A rover's rubber track runs back over a top roller, which stands on a one-sided stub. This part holds the stub on the track's 6 mm inner plate. With the roller's axis as datum, the plate offers two M6 threads 12 mm to either side and 30 mm below. The stub has a 16 mm round end face with an M8 thread 17 mm deep, and the roller's middle is 42 mm from the plate. The belt presses down with up to 150 N. Its guide lugs pass above, from 10 to 19 mm off the plate, and come within 28.5 mm of the axis. Mud and water get everywhere. The yearly need is 50.

The shorter the stub, the less it bends, so the bracket is a solid 14 mm block of 6061-T6 that brings the stub's foot from 42 to 28 mm from the roller's middle.

It is 40 mm wide. The top is a half circle of 20 mm radius about the axis, which stays 8.5 mm below the guide lugs. The foot reaches 38 mm below the axis, 8 mm past the screws.

That 8 mm matters. The belt's 150 N at 42 mm tries to tip the bracket about its lower edge with 6.3 N m, so the two M6 screws share 6,300 / 8 = 788 N, or 394 N each. They can carry that in a 6 mm aluminium plate.

The stub is held by an M8 countersunk screw from the back. Its head is flush with the face, so the bracket sits flat and the plate shuts the screw in. The outline and holes are simple milling from plate.

CAD program (OpenSCAD, mm):

```openscad
// Roller bracket. Y is up.

$fn = 96;

// the top roller's
BRACKET_W = 40;
BRACKET_T = 14;
BRACKET_BOLT = [12, -30];
CLEARANCE = [[2, 2.4], [2.5, 2.9], [3, 3.4], [4, 4.5], [5, 5.5], [6, 6.6], [8, 9], [12, 13.5]];
SIDES = [1, -1];

half = BRACKET_W / 2;
foot = BRACKET_BOLT[1] - 8;
foot_r = 3;
eps = 0.01;

module outline() {
    hull() {
        circle(r = half);
        for (side = SIDES)
            translate([side * (half - foot_r), foot + foot_r])
                circle(r = foot_r);
    }
}

// Cuts a round hole down from z = 0.
module hole(d, depth) {
    translate([0, 0, -depth - eps])
        cylinder(d = d, h = depth + 2 * eps);
}

module clear(thread, depth) {
    hole(lookup(thread, CLEARANCE), depth);
}

module countersunk(thread, depth) {
    head = 2.24 * thread;
    d = lookup(thread, CLEARANCE);
    sink = (head - d) / 2;

    hole(d, depth);
    translate([0, 0, -sink])
        cylinder(r1 = d / 2, r2 = head / 2 + eps, h = sink + eps);
}

difference() {
    linear_extrude(BRACKET_T)
        outline();

    for (side = SIDES)
        translate([side * BRACKET_BOLT[0], BRACKET_BOLT[1], BRACKET_T])
            clear(6, BRACKET_T);

    mirror([0, 0, 1])
        countersunk(8, BRACKET_T);
}
```
